The block hangs under a robot's turret and ends its swivel at 182° by running into a lever on the base. Heights are measured down from its seat on the turret, radii from the swivel axis.

The seat is 100 mm wide. It has M8 threads 34 mm to each side of the middle and a 12 mm dowel on the middle, in one straight line that crosses the middle at radius 135; the dowel stands 15 mm out. Behind the block, at radius 123, a flat pad 36 mm wide reaches down to 44 mm.

The base's top is at 68 mm. On it lies the lever, 14 mm thick and 16 wide, pivoted at radius 186 opposite the block's middle position. It reaches in to radius 121 and is stopped 31° to each side. At the stop it pushes the block with 8.8 kN sideways and 5.3 kN inwards. After a crash at full speed the block may be replaced. Dusty surroundings; 300 a year.

A T-shaped block milled from C45 flat bar, 24 mm thick, suits the push from either side. It is blackened against rust.

The nose is 18 mm wide and reaches out to radius 147. With those sizes its corner meets the swung lever 2° past the half turn. It ends at 65 mm, 3 mm above the base, and so overlaps the lever by 11 mm.

The load acts about 17 mm below the step where the nose widens. Sideways bending is 8,800 x 17.5 / 1,296 = 119 MPa, and inward bending adds about 54. C45 carries that. Radii of 6.5 mm ease both steps, and the neck above is 36 mm wide, like the pad that backs it.

The top bar is 92 mm wide, so the screws stand well apart against tipping: 8.8 kN x 60 mm / 80 mm = 6.6 kN on one M8. A reamed hole takes the dowel, which carries the sideways push.

The model, in CadQuery:

```python
"""Stop block, as it hangs: Z is the swivel axis and points up, the seat lies at z = 218, and the block stands toward -Y."""

import math
import cadquery as cq

CLEAR = {8: 9}  # ISO 273 medium
DRILL_POINT = 140

DECK_BOTTOM = 220
STOP_TOP, STOP_Y, STOP_SCREWS = DECK_BOTTOM - 2, (-147, -123), [(-34, -135), (34, -135)]
STOP_DOWEL = (12, 30)
STOP_DOWEL_AT = (0, sum(STOP_Y) / 2)
STOP_BAR = 24

# corners of the outline as (x, z, radius)
half = [(46, STOP_TOP, 1), (46, STOP_TOP - STOP_BAR, 1), (18, STOP_TOP - STOP_BAR, 6.5), (18, 176, 2), (9, 176, 6.5), (9, 153, 2)]
corners = half + [(-x, z, r) for x, z, r in half[::-1]]

part = (
    cq.Workplane("XZ", origin=(0, STOP_Y[1], 0))
    .polyline([(x, z) for x, z, r in corners])
    .close()
    .extrude(STOP_Y[1] - STOP_Y[0])
)
for x, z, r in corners:
    part = part.edges(cq.selectors.NearestToPointSelector((x, sum(STOP_Y) / 2, z))).fillet(r)

# screws
part = part.faces(">Z").workplane(origin=(0, 0, STOP_TOP)).pushPoints(STOP_SCREWS).hole(CLEAR[8])

# dowel: reamed to H7, drilled 1 deeper
r, depth = STOP_DOWEL[0] / 2, STOP_DOWEL[1] / 2 + 1
core, drilled = r - 0.1, depth + 1
point = core / math.tan(math.radians(DRILL_POINT / 2))
dowel = (
    cq.Workplane("XZ", origin=(*STOP_DOWEL_AT, STOP_TOP))
    .polyline([(0, 0.5), (r, 0.5), (r, -depth), (core, -depth), (core, -drilled), (0, -drilled - point)])
    .close()
    .revolve(360, (0, 0, 0), (0, 1, 0))
)

result = part.cut(dowel)
```
